- Purpose: the only bearing of a camera head that pans ±30° about a vertical axis.
- Datum: that axis, at mid height; x toward the fixed side, in mm.
- Fixed side: bonded to a plate that reaches to x = 2.65, 2.6 high near the axis and 1.7 high from x = 0.8. A frame's nose, 0.185 × 0.6, passes through at x = 2.26.
- Moving side: bonded to a rocker that reaches to x = −0.65, 2.6 high up to x = −0.35 and 1.7 high beyond. A web slips over that end.
- Both plates may come as close to the axis as the hinge needs.
- Force: 0.09 N along x, push or pull, with the head held.
- Resistance at 30°: 1.5 µN m at most. No play allowed.
- Dry air, 20 a year.

The hinge must be soft in bending and still not buckle under 0.09 N. I use PET film 7.5 µm thick, left bare over 0.16 mm and 2.6 mm high.

With E = 3.5 GPa its EI is 0.00032 N mm². At 30° it resists with 0.00032 / 0.16 × 0.52 = 1.05 µN m. It buckles at π²EI/L² = 0.12 N, a third above the load. A 12.5 µm film would be 4.6 times as stiff and miss the torque limit; a gap of 0.25 mm would buckle at 0.05 N.

Full pan strains the surface by 0.0075 × 0.52 / 0.32, or 1.2% on average. The drive then also puts about 0.03 N along the film, whose bend sets its ends 0.04 mm out of line. That raises the strain at the root to about 2%, so its life has to be tested.

Beyond the hinge the film follows the outlines of plate and rocker, for the largest bond. It has a clearance slot for the frame's nose. The laser cuts it in one piece, so there is no joint at the axis.

The part in build123d (millimetres):

```python
"""Pivot film, drawn lying flat: the vertical pan axis runs along Y here, at x = 0."""

from build123d import *

skin_t = 0.08
plate_t = 0.2
hinge_t = 0.0075
backing_t = 0.025
slot_play = 0.15  # of every cut slot and hole; what stands in it is set in a jig and glued
corner_r = 0.1
pan_y = -3.9
flexure_gap, flexure_h = 0.16, 2.6  # the bare film buckles at 0.12 N; full pan strains it 1.2% on average, 2% at the root
root_h = 1.7
frame_h = root_h
wall_y = -1.55
frame_t = 2 * skin_t + backing_t
nose_h = 0.6
ear_chamfer = 0.2
pivot_plate_l = 2.65
pivot_flare = (0.35, 0.8)  # the plate is as high as its flexure up to the first, and as the frame from the second
nose_offset = wall_y - frame_t / 2 - pan_y
web_y = -4.25
rocker_out = 0.1


def mirrored(half):
    """The corners of an outline that is symmetric about X, from those of its upper half."""
    return [*[(x, -y) for x, y in half], *half[::-1]]


def pivot_outline():
    with BuildSketch() as plate:
        Polygon(*mirrored([(flexure_gap / 2, flexure_h / 2), (pivot_flare[0], flexure_h / 2), (pivot_flare[1], frame_h / 2), (pivot_plate_l, frame_h / 2)]), align=None)
        chamfer(plate.vertices().group_by(Axis.X)[-1], ear_chamfer)
        with Locations((nose_offset, 0)):
            RectangleRounded(frame_t + slot_play, nose_h + slot_play, corner_r, mode=Mode.SUBTRACT)
    return plate.sketch


def rocker_outline():
    """From the flexures to the tab that goes through the web."""
    web = web_y - pan_y
    with BuildSketch() as rocker:
        Polygon(*mirrored([(web - plate_t - rocker_out, frame_h / 2), (web, frame_h / 2), (web, flexure_h / 2), (-flexure_gap / 2, flexure_h / 2)]), align=None)
    return rocker.sketch


with BuildPart() as film:
    with BuildSketch():
        add(pivot_outline())
        Rectangle(flexure_gap, flexure_h)
        add(rocker_outline())
    extrude(amount=hinge_t)

result = film.part
```
